A motor controller needs a hose-proof box (IP65) on a tracked robot; 150 a year.

Datum: box centre on top of two cross bars, x lengthwise, y toward the sockets.
- Bars: M5 threads at x ±141, y ±16. Nothing supports the box between them.
- Board: 170 × 43 × 1.6 mm, centred at (−24, 7.5), on an insulating pad 0.3 mm thick. M3 screws at y 10, x −98, −67, −8 and 50. Pad and support may cover 16 mm of width about y 10.
- Sockets on the board: axes 8 mm above its top, shoulders at y 34.8, barrels to y 50. M8 at x −103, −86.5, −70 and 19; M12 at −49.5, −25.5 and −1.5. Each needs a 1.5 mm sealing washer inside, squeezed to 1.2 mm, and a nut outside.
- Four driver chips above the pad lose 1.7 W each.

The lid must come off for repair. Height available: 100 mm.

The box must seal, carry itself between the bars and take away 6.8 W. Milled 6061-T6 does all three without tooling. Some 0.06 m² of surface at 10 W/m²K runs about 11 K above the air.

The body is 250 × 80 × 33 mm. Lugs 4 mm thick reach the bars, and the floor is 2.5 mm. A spine 158 × 16 mm, 8 mm high, lifts the board and leads the chips' heat into the floor. Its M3 holes are blind and leave 1.25 mm below, so no screw opens a leak.

The socket wall is 4 mm thick, which puts its outer face at y 40 with the washers squeezed. Its holes have 0.3 mm play for the soldered sockets.

The rim has a rebate 3 mm wide and 2 mm deep for a foam gasket. Six M3 lid screws stand outside it, four in the 10 mm end walls. The two side screws sit at x 37, past the last socket. That leaves a 158 mm span, which the hose test must prove.

The model, in FreeCAD:

```python
"""Control housing."""

import math
import FreeCAD as App
import Part
from FreeCAD import Vector

PITCH = {3: 0.5, 4: 0.7, 5: 0.8, 6: 1, 12: 1.75}
CLEAR = {3: 3.4, 4: 4.5, 5: 5.5, 6: 6.6}
DRILL_POINT = 0.3  # height of a 118 degree point over its diameter
BAR_Y = (-104, 178)
BAR_MIDDLE = sum(BAR_Y) / 2
BAR_SPAN = BAR_Y[1] - BAR_Y[0]
BAY_X, BAY_PITCH, BAY_FOOT = 138, 32, 8  # the housing's middle across the robot, the pitch of its screws along each bar, and the lugs' reach beyond them
BOX_H, BOX_WALL, BOX_END, BOX_FLOOR, BOX_INSIDE_R, LUG_T = 33, 4, 10, 2.5, 6, 4
GASKET_W = 3
GASKET_FITTED = 2
LID_EDGE = 3.75
BOSS_R = 6.5
LID_TAP = 7
LID_DRILL = 9
BUSH_PLAY = 0.3
LENGTH, WIDTH, CORNER, SCREWS = 250, 80, 8, (28, 37)  # screws: off the middle on the end walls, and along the side walls
BOARD_W = 43
BOARD_T = 1.6
BOARD_R = 3
BOARD_GAP = 7
BOARD_AT = (BAY_X - WIDTH / 2 + BOX_WALL + BOARD_GAP + BOARD_W / 2, 13)
SPINE_X, SPINE, SPINE_TOP, SPINE_TAP, SPINE_DRILL = -2.5, (158, 16), 8, 5, 6  # on the floor, under the board: it takes the board's screws and the driver chips' heat
PAD_T = 0.3
BOARD_HOLES = [(SPINE_X, y) for y in (-74, -43, 16, 74)]
CONNECTORS = {"Motor": (12, 17, 42, 0), "Supply": (12, 17, 42, 90), "Signal": (8, 15, 30, 0), "Stop": (8, 15, 30, 90), "Battery": (12, 17, 42, 180), "Charge": (12, 17, 42, 270)}
SOCKET_Z = 8
SOCKETS = {"receiver": ("Signal", -79), "right encoder": ("Signal", -62.5), "left encoder": ("Signal", -46),
           "right motor": ("Motor", -25.5), "left motor": ("Motor", -1.5), "supply": ("Supply", 22.5), "stop": ("Stop", 43)}


def section(outside, inside):
    """The half section between an outer contour and a bore, to revolve about Z."""
    points = [Vector(d / 2, 0, z) for d, z in outside + inside[::-1]]
    return Part.Face(Part.makePolygon(points + points[:1]))


def blind_thread(thread, tapped, drilled):
    """The half section of a blind tapped hole that runs down from z = 0."""
    core = thread - PITCH[thread]
    return section([(core, -drilled), (core, -tapped), (thread, -tapped), (thread, 0)], [(0, -drilled - DRILL_POINT * core), (0, 0)])


def tapped_hole(thread, tapped, drilled):
    return blind_thread(thread, tapped, drilled).revolve(Vector(0, 0, 0), Vector(0, 0, 1), 360)


def grid(x, y, across, along):
    """The four corners of a hole pattern about (x, y)."""
    return [(x + i * across / 2, y + j * along / 2) for i, j in ((-1, -1), (1, -1), (1, 1), (-1, 1))]


def in_control_box(x, y):
    """A place on the board, in the control housing's own frame."""
    return (BOARD_AT[1] + y - BAR_MIDDLE, BAY_X - BOARD_AT[0] - x)


CONTROL_BOX_HOLES = [(in_control_box(0, y)[0], SPINE_TOP + PAD_T + BOARD_T + SOCKET_Z, CONNECTORS[kind][0] + BUSH_PLAY) for kind, y in SOCKETS.values()]
SPINE_AT, SPINE_HOLES = in_control_box(SPINE_X, 0), [in_control_box(*hole) for hole in BOARD_HOLES]
LUG_HOLES = grid(0, 0, BAR_SPAN, BAY_PITCH)


def side_screws():
    return [(SCREWS[1], k * (WIDTH / 2 - LID_EDGE)) for k in (-1, 1)]


def lid_screws():
    return grid(0, 0, LENGTH - 2 * LID_EDGE, 2 * SCREWS[0]) + side_screws()


def rounded_block(length, width, height, corner, x=0, y=0):
    """A block on z = 0 about (x, y), with rounded upright edges."""
    block = Part.makeBox(length, width, height, Vector(x - length / 2, y - width / 2, 0))
    return block.makeFillet(corner, [e for e in block.Edges if e.BoundBox.ZLength > height / 2])


def line(x1, y1, x2, y2):
    return Part.LineSegment(Vector(x1, y1, 0), Vector(x2, y2, 0)).toShape()


def arc(x, y, radius, start, end):
    """An arc about (x, y) between two angles in radians."""
    points = [Vector(x + radius * math.cos(a), y + radius * math.sin(a), 0) for a in (start, (start + end) / 2, end)]
    return Part.Arc(*points).toShape()


def room_outline(more=0):
    """The room in a box, drawn more into its walls; it passes inside the bosses of the lid's screws."""
    x, y = LENGTH / 2 - BOX_END + more, WIDTH / 2 - BOX_WALL + more
    r, boss = BOX_INSIDE_R + more, BOSS_R - more
    screw_x, screw_y = SCREWS[1], WIDTH / 2 - LID_EDGE
    # the fillets beside a boss touch both the boss and the side wall
    turn = math.asin((screw_y - y + r) / (boss + r))
    reach = (boss + r) * math.cos(turn)

    def side(k):
        """The side at k * y with its corners, from -x to +x."""
        return [
            arc(r - x, k * (y - r), r, k * math.pi, k * math.pi / 2),
            line(r - x, k * y, screw_x - reach, k * y),
            arc(screw_x - reach, k * (y - r), r, k * math.pi / 2, k * turn),
            arc(screw_x, k * screw_y, boss, k * (math.pi + turn), k * (2 * math.pi - turn)),
            arc(screw_x + reach, k * (y - r), r, k * (math.pi - turn), k * math.pi / 2),
            line(screw_x + reach, k * y, x - r, k * y),
            arc(x - r, k * (y - r), r, k * math.pi / 2, 0),
        ]

    edges = side(-1) + [line(x, r - y, x, y - r)] + side(1)[::-1] + [line(-x, y - r, -x, r - y)]
    return Part.Face(Part.Wire(edges))


def room(z, more=0):
    return room_outline(more).translated(Vector(0, 0, z)).extrude(Vector(0, 0, BOX_H))


housing = rounded_block(LENGTH, WIDTH, BOX_H, CORNER)
housing = housing.fuse(rounded_block(BAR_SPAN + 2 * BAY_FOOT, WIDTH, LUG_T, CORNER)).removeSplitter()
housing = housing.cut(room(BOX_FLOOR)).cut(room(BOX_H - GASKET_FITTED, GASKET_W))
housing = housing.fuse(rounded_block(*SPINE, SPINE_TOP, BOARD_R, *SPINE_AT)).removeSplitter()

holes = [tapped_hole(3, LID_TAP, LID_DRILL).translated(Vector(x, y, BOX_H)) for x, y in lid_screws()]
holes += [Part.makeCylinder(d / 2, BOX_WALL + 1, Vector(x, WIDTH / 2, z), Vector(0, -1, 0)) for x, z, d in CONTROL_BOX_HOLES]
holes += [Part.makeCylinder(CLEAR[5] / 2, LUG_T, Vector(x, y, 0)) for x, y in LUG_HOLES]
holes += [tapped_hole(3, SPINE_TAP, SPINE_DRILL).translated(Vector(x, y, SPINE_TOP)) for x, y in SPINE_HOLES]
for hole in holes:
    housing = housing.cut(hole)

result = housing.removeSplitter()
Part.show(result)
```
